- Terminal in a drone's 69 V supply where one motor's fuse meets its positive lead.
- Datum: the terminal screw's axis; x points outward from the drone's centre, which lies 114 away along x and 9 to the side.
- The fuse's tongue and the lead's lug, each 1.8 thick, lie on top of each other under one M5 screw from above. The fuse's other end lies on a bar 6 mm thick; both ends must be level.
- The part sits on an insulating board that takes M3 screws. No nut can be reached under it.
- Positive bar: 21 mm inward. Negative ring: inner radius 125 from the drone's centre; keep 2.5 mm away.
- Tightening the M5 screw must not turn the part.
- 77 A in hover, 165 A at the peak; damp air. 800 a year.

With no nut below, the pad itself must hold the thread. It is 6 mm thick, which sets the fuse level with its bar and gives the M5 screw more than seven turns.

Copper lets the joint carry and spread heat: fuse and lug touch directly, and the pad under them soaks up what the contact gives off. It is laser cut from plate and tinned against damp.

An M3 screw at each end, 22 mm apart, holds it down and keeps it from turning. At 4 N m on the terminal screw, each takes about 180 N.

That makes it 32 mm long across the fuse, but it is only 12 mm wide along it. With 3 mm corners, it keeps about 3 mm from the negative ring at the nearest corner.

The part in CadQuery (millimetres):

```python
"""Fuse pad."""

import cadquery as cq

CLEAR = {3: 3.4, 4: 4.5, 5: 5.5, 6: 6.6, 8: 8.5}  # clearance holes
BUS_T = 6
FUSE_PAD, FUSE_PAD_SCREW = (12, 32, 3), 11
ARM_LUG = (5, 8, 1.8, 22)

length, width, radius = FUSE_PAD

pad = (
    cq.Workplane("XY")
    .box(length, width, BUS_T, centered=(True, True, False))
    .edges("|Z")
    .fillet(radius)
    .faces(">Z")
    .workplane(origin=(0, 0, BUS_T))
    .hole(ARM_LUG[0])
    .faces(">Z")
    .workplane(origin=(0, 0, BUS_T))
    .pushPoints([(0, -FUSE_PAD_SCREW), (0, FUSE_PAD_SCREW)])
    .hole(CLEAR[3])
)

result = pad
```
